Loose insulated wires, 0.9 to 1.7 mm thick, leave the sharp end of an aluminium tube inside a robot joint and slide over its rim as the joint swings up to a full turn each way, so the rim must be made harmless to them. The tube is 35 mm outside and 32 mm inside, and no part of that bore may be lost; 4 mm below its end lies a fixed circuit board with a 37 mm hole, which the turning tube must not rub, and 14 mm above the end is a fixed bracket. Two joints in each of 300 stations a year have such a tube.

The wires need a smooth, rounded lip, and the bore must stay whole, so the guard grips the tube from outside. It is a small ring of PA12, printed from powder and tumbled smooth. At 600 a year that needs no mould, and nylon is kind to moving insulation.

A skirt 3 mm long and 1.3 mm thick slips over the tube with 0.3 mm of play for the bond. It ends 1 mm above the board, so it turns freely although it is 37.9 mm across, wider than the board's hole.

Over the tube's end the ring closes in to exactly 32 mm. It rises 2.5 mm there, and its inner edge has a 2 mm radius, which is what the wires bend over. The outer edge is rounded by 0.4 mm. More than 11 mm remain below the bracket.

The part in FreeCAD (millimetres):

```python
"""Large tube guard. Rounds the cable tube's rear end for the wires; it grips the outside, and leaves the bore whole."""

import FreeCAD as App
import Part
from FreeCAD import Vector

MOUTH_R = 2.5
PRINT_PLAY = 0.3
GUARD_GRIP, GUARD_WALL = 3, 1.3  # the guard on the cable tube's rear end

tube_d, tube_bore = 35, 32


def rim(shape, radius):
    """The circular edge of this radius on the guard's rear face."""
    return [e for e in shape.Edges
            if isinstance(e.Curve, Part.Circle)
            and abs(e.CenterOfMass.z - MOUTH_R) < 1e-4
            and abs(e.Curve.Radius - radius) < 1e-4]


bore, r = tube_bore / 2, (tube_d + PRINT_PLAY) / 2
length = GUARD_GRIP + MOUTH_R
base = Vector(0, 0, -GUARD_GRIP)

guard = Part.makeCylinder(r + GUARD_WALL, length, base)
guard = guard.cut(Part.makeCylinder(bore, length + 2, base - Vector(0, 0, 1)))
guard = guard.cut(Part.makeCylinder(r, GUARD_GRIP + 1, base - Vector(0, 0, 1)))
guard = guard.makeFillet(0.4, rim(guard, r + GUARD_WALL))
guard = guard.makeFillet(2, rim(guard, bore))

result = guard
Part.show(result)
```
